This part guides the 2.99 mm steel rod of a small air cylinder, and it also lets the front port's air past to the piston. Positions are from the housing's front face.

- Seat: 4.6 mm bore from 4.1 to 7.1 mm. It opens there into a 6.4 mm groove. The part goes in from the rear, through a 6 mm bore.
- Air arrives all round the seat in a ring room, 5.2 to 6.4 mm. It must leave beside the rod at 7.8 mm, with the part turned any way.
- A soft stop ring, 6.4 mm outside and 4 mm inside, rests on the part at 7.8 mm and pushes it forward with up to 85 N.
- Side load from the rod: 11 N at the front edge.
- Greased once, for 5 million strokes. No copper alloys, no PTFE.
- 10,000 a year.

With bronze and PTFE linings ruled out, greased acetal is the bearing. I turn it, because the press and the running play are finer than a mould holds.

The 4.63 mm shank presses 0.03 mm into its seat. That closes the 3.06 mm bore to about 3.03 mm and leaves 0.04 mm of play on the rod. Shank and bore are cut in one chucking.

A flange 5.9 mm across and 0.7 mm thick stops on the end of the seat and backs the soft ring, so the 85 N goes into the housing and not into the press fit. It passes the 6 mm bore on its way in.

For the air, a slot 1 mm wide is milled right across the rear end, 2.2 mm deep. It overlaps the ring room by 0.8 mm whichever way the part is turned. The front 1.5 mm stays whole, where the rod bears hardest.

CAD program (CadQuery, mm):

```python
"""Rod bush. Z = 0 is its front end, 4.1 mm behind the housing's front face; Z points to the rear."""

import cadquery as cq

EDGE = 0.1  # broken edges of the turned pieces
LEAD = 0.3  # length of the lead-ins
COVER_SEAT_END = 2
GLAND_D = 4.6
BORE_FLOOR = 7.1
NOSE_SUNK = 0.2
COLLAR_END = COVER_SEAT_END - NOSE_SUNK
TAIL_LENGTH = 0.5
COVER_LENGTH = COLLAR_END + TAIL_LENGTH
ROD_SEAL_START, ROD_SEAL_ROOM = NOSE_SUNK + COVER_LENGTH, 1.6
BUSH_PRESS, GUIDE_D = 0.03, 3.06  # pressed in, its bore closes to 3.03
BUSH_FLANGE_D, BUSH_FLANGE = 5.9, 0.7  # lies on the bore's floor and backs the front buffer
BUSH_SLOT_WIDTH, BUSH_SLOT_DEPTH = 1, 2.2  # leads the air from the ring room along the rod, however the bush is turned
BUSH_START = ROD_SEAL_START + ROD_SEAL_ROOM
BUSH_D, BUSH_SHANK = GLAND_D + BUSH_PRESS, BORE_FLOOR - BUSH_START
BUSH_LENGTH = BUSH_SHANK + BUSH_FLANGE

bush = (
    cq.Workplane("XZ")
    .polyline(
        [
            (GUIDE_D / 2, 0),
            (BUSH_D / 2 - EDGE, 0),
            (BUSH_D / 2, LEAD),
            (BUSH_D / 2, BUSH_SHANK),
            (BUSH_FLANGE_D / 2, BUSH_SHANK),
            (BUSH_FLANGE_D / 2, BUSH_LENGTH),
            (GUIDE_D / 2 + EDGE, BUSH_LENGTH),
            (GUIDE_D / 2, BUSH_LENGTH - LEAD),
        ]
    )
    .close()
    .revolve(360, (0, 0), (0, 1))
)
slot = (
    cq.Workplane("XY")
    .workplane(offset=BUSH_LENGTH)
    .rect(BUSH_SLOT_WIDTH, 2 * BUSH_FLANGE_D)
    .extrude(-BUSH_SLOT_DEPTH)
)

result = bush.cut(slot)
```
